- We need 2,000 hollow motor shafts a year for a robot joint turning at 3,000 rpm.
- Distances run from the gear end, z = 0, to the rear.
- Gear's wave generator: 18.03 mm bore, stops on the shaft's end, reaches z = 6.7; driven by a 2 × 2 × 6 key.
- PTFE shaft seal: 19 mm, z = 8.5 to 10.3.
- Locating bearing: 20 mm bore, z = 11.2 to 15.2, inner ring 22.2 mm outside.
- Rotor: 20 mm bore, from z = 19 to 36; 2 × 2 × 12 key from z = 26.3 to 38.3, shared with the sleeve behind it.
- Rear bearing: 20 mm bore, z = 41.5 to 45.5.
- Encoder disc: 20 mm bore, stops on the rear end at z = 49.5.
- Inside the tail: bearing 18 mm outside, 4 mm wide, 0.1 mm below the end.
- All three bearings, the wave generator, the sleeve and the encoder disc are bonded to the shaft, so their seats have slight play.
- A 12 mm shaft turns slowly inside.
- Torque 0.9 N m, about 1.3 N m in an emergency stop.

The diameters rise from the gear end: 18 mm for the wave generator, 19 for the seal, 20 for the bearing. Each part slides over the smaller steps before it without scraping its own seat. Everything else goes on from the rear. Between the locating bearing and the rotor a 22 mm collar, 3.8 mm wide, gives both a stop.

The bore is 12.8 mm, which leaves 0.4 mm round the inner shaft. The tail opens to 18.03 mm for its bearing, with a wall of just under 1 mm left; no drive torque passes there.

The short key works hardest. In a stop, 1.3 N m at 9 mm is 144 N on about 4.7 mm², or 31 MPa. Aluminium carries that easily, and steel would weigh nearly three times as much.

The shaft is turned from 7075-T6, and both keyways are milled from the same side. It is anodised, since the PTFE seal rubs on it.

CAD program (CadQuery, mm):

```python
"""Medium motor shaft. Z points toward the gear: the gear end lies at z = -4.5, the rear end at z = -54."""

import cadquery as cq

SLIP = 0.03
PRESS = 0.02
EASY = 0.02
KEY, KEY_SEAT = 2, 1.2  # DIN 6885 key 2 x 2
LAND = 2.5
FLANGE_T = 6
HAT_T = 1.5
BEARING_W = 4
WINDING = 3
SPIGOT = 5
GEAR_KEY = 6
ROTOR_KEY = 12
CAM_LIP = 0.6
ENCODER_T = 2
TAIL_SUNK = 0.1
STAR_GAP = 1.5

# Medium module
band, ring, stack = 6, 15, 15
shaft, tube, tube_bearing = 20, 12, 18
encoder_rim = ENCODER_T

# Levels of the stack from the output flange back to the tail
screw_z = LAND + band / 2
spline = screw_z - FLANGE_T / 2
tip = spline - 2 - BEARING_W - 0.4 - CAM_LIP
cam_back = tip - 0.7 - GEAR_KEY
face = -ring - HAT_T
wall_z = face - 3.2
seal_z = wall_z + BEARING_W
stack_front = face - 7
stack_back = stack_front - stack
wheel_z = stack_back - WINDING - STAR_GAP
rear_z = stack_back - 7.5
tail = rear_z - SPIGOT - 1 - encoder_rim
keys = (
    (tube_bearing, cam_back + GEAR_KEY / 2, GEAR_KEY),
    (shaft, wheel_z + 0.2 + ROTOR_KEY / 2, ROTOR_KEY),  # the rotor's key drives the spacer too
)

r, nose, seat = (shaft - EASY) / 2, tube_bearing / 2, (tube_bearing + SLIP) / 2
track, hole = (shaft - 1) / 2, tube / 2 + 0.4
ramp, floor = cam_back - 0.2, tail + TAIL_SUNK + BEARING_W

# Outside in rising steps from the nose over the seal's track and the front bearing's seat to the collar,
# and on to the tail; then inside.
motor_shaft_profile = [
    (nose - 0.3, tip),
    (nose, tip - 0.3),
    (nose, ramp),
    (track, ramp - 1.5 * (track - nose)),
    (track, seal_z + 0.2),
    (r, seal_z - 0.4),
    (r, wall_z),
    (r + 1, wall_z),
    (r + 1, stack_front),
    (r, stack_front),
    (r, tail + 0.3),
    (r - 0.3, tail),
    (seat + 0.3, tail),
    (seat, tail + 0.3),
    (seat, floor),
    (nose - 1, floor),
    (nose - 1, floor + 0.5),
    (hole, floor + 0.5),
    (hole, tip - 0.5),
    (hole + 0.5, tip),
]

result = (
    cq.Workplane("XZ")
    .polyline(motor_shaft_profile)
    .close()
    .revolve(360, (0, 0, 0), (0, 1, 0))
    .rotate((0, 0, 0), (0, 0, 1), 35)  # keeps the seam clear of the keyways
)

for d, z, length in keys:
    keyway = (
        cq.Workplane("YZ", origin=(d / 2 - KEY_SEAT, 0, z))
        .slot2D(length + 0.1, KEY - PRESS, 90)
        .extrude(KEY)
    )
    result = result.cut(keyway)
```
